The water tank of a floor robot is filled by hand through a hole in its top, and its stopper must not get lost. Datum: the hole's centre on the floor of a recess 2 mm deep.
- Filling hole: 13 across, 7 deep, narrowing by 1° a side.
- A blind hole for a tether at x 32: 4 across, 5.3 deep. Four studs, 2 across and 2 high, stand round it at ±2.8 in x and ±10.15 in y.
- An air vent, 1.2 across, at x 19. It lies under the tether and must stay open.
- The recess is 26.5 across round the hole, 15 wide between the two holes, and 11 × 26.5 round the tether's hole, with its middle 1 mm to the plus y side of that hole. A scoop for a fingertip leads in from the minus x side, down to the level of the recess's floor.
- Tap water; opened before every run; the filling hole stays watertight when the tank is carried.
- 200,000 a year.

Stopper, strap and anchor are one piece of silicone, pressed in a mould. It bends at every filling without cracking and seals with little force.

The spigot is 13.5 across at the top and tapers to 13 over its 5 mm, so it starts easily and ends half a millimetre tight. It is hollow, with a wall of 2 to 2.5 mm, which lets it give. The head, 22.5 across, covers the hole, and a thin tab reaches 2.5 mm beyond it into the finger scoop. The scoop goes no deeper than the recess, so a tab level with the strap would lie flat on its floor, and a finger couldn't get under it. The tab is therefore flush with the top of the head, which leaves 1.2 mm under it for a fingernail.

The strap is 9 wide and 1.4 thick. It would shut the vent, so a groove 2.4 wide and 0.5 deep crosses its underside there and leads air in from both edges.

At the far end a 4.4 peg sits tight in the tether's hole. One peg alone could turn, so a bar lies between the four studs, with 0.2 to 0.3 mm of room. A raised heart marks the head.

A plain peg wouldn't surely keep the stopper from getting lost, for only friction would hold it. Silicone thins when it is pulled: the peg's squeeze at the hole's mouth, 0.4 mm or 9 %, is gone at 18 % of stretch. With a modulus of about 2.5 MPa and a section of 15 mm², that takes 2.5 × 0.18 × 15 = 7 N, less than a hand's tug at the strap. So the peg ends behind the tank's wall in a barb 5.5 across. To slip back through the hole, the barb must thin by 1.5 mm or 27 %, which takes 55 % of stretch on 24 mm²: 2.5 × 0.55 × 24 = 33 N. By then the strap, with its 12.6 mm², is pulled to twice its length.

A barb needs a way through. The tank's designer is asked to turn the blind hole into a through hole, still 4 across, in a plain wall 1.3 mm thick, with no boss behind it and 12 mm free below the recess's floor. The stopper must also be fitted before the tank's floor is welded on: soft silicone bulges when it is pushed into a tight hole, so the peg has a tail, by which it is wetted and pulled through from inside. The tail stays on. The barb's shoulder then lies 0.2 mm behind the wall, and the peg's squeeze seals the hole.

The model, in CadQuery:

```python
"""Fill plug."""

import math
import cadquery as cq

VENT_X = 6
PLUG_AT, PLUG_D, STRAP_W, ANCHOR_X, ANCHOR_SIZE, NUB_SIZE = (-13, -173), 22.5, 9, 19, (6, 22.5), (3.2, 2.4)
FILL_D = 13
ANCHOR_D = 4
TANK_WALL, BARB_D = 1.3, 5.5


def block(at, w, h, z, r=0):
    """An upright block from z = 0, centred on a spot; r rounds its corners."""
    body = cq.Workplane("XY").box(w, h, z, centered=(True, True, False))
    if r:
        body = body.edges("|Z").fillet(r)
    return body.translate((at[0], at[1], 0))


def lathed(*corners, at=(0, 0)):
    """A solid of revolution about z from (r, z) corners."""
    return (
        cq.Workplane("XZ", origin=(at[0], at[1], 0))
        .polyline(corners)
        .close()
        .revolve(360, (0, 0, 0), (0, 1, 0))
    )


anchor, head = (ANCHOR_X - PLUG_AT[0], 0), 2.6
heart = (
    cq.Workplane("XY", origin=(0, 0, head))
    .moveTo(-1.6, 3.3)
    .circle(4.2)
    .extrude(0.5)
    .moveTo(-1.6, -3.3)
    .circle(4.2)
    .extrude(0.5)
    .polyline([(0.9, -6.7), (8.4, 0), (0.9, 6.7), (-2, 0)])
    .close()
    .extrude(0.5)
)

plug = cq.Workplane("XY").circle(PLUG_D / 2).extrude(head).faces(">Z").edges().fillet(1)
# The tab is flush with the head's top, so that a fingernail gets under it
tab = cq.Workplane("XY", origin=(-PLUG_D / 2 + 1.5, 0, head - 1.4)).circle(8 / 2).extrude(1.4)
strap = block((anchor[0] / 2, 0), anchor[0], STRAP_W, 1.4)
bar = block(anchor, ANCHOR_SIZE[0], ANCHOR_SIZE[1] - 2 * NUB_SIZE[1], 2.2, 1)
nubs = block(anchor, NUB_SIZE[0], ANCHOR_SIZE[1], 2.2, 1.5)
plug = plug.union(tab).union(strap).union(bar.union(nubs)).union(heart)

# The hollow stopper, drafted 3 degrees inside and out
slope = 5 * math.tan(math.radians(3))
outer, inner = (FILL_D + 0.5) / 2, (FILL_D - 4) / 2
plug = plug.union(lathed((inner - slope, 0), (outer, 0), (outer - slope, -5), (inner, -5)))

# The peg's barb lies behind the tank's wall; its tail pulls it through from inside
neck, shoulder = ANCHOR_D / 2 + 0.2, -TANK_WALL - 0.2
plug = plug.union(
    lathed(
        (0, -12),
        (1.7, -12),
        (1.8, -5),
        (BARB_D / 2, shoulder - 0.8),
        (BARB_D / 2, shoulder),
        (neck, shoulder),
        (neck, 0),
        (0, 0),
        at=anchor,
    )
)

# A groove across the strap's underside leads air to the tank's vent
plug = plug.cut(block((VENT_X - PLUG_AT[0], 0), 2.4, STRAP_W + 2, 0.5))

result = plug
```
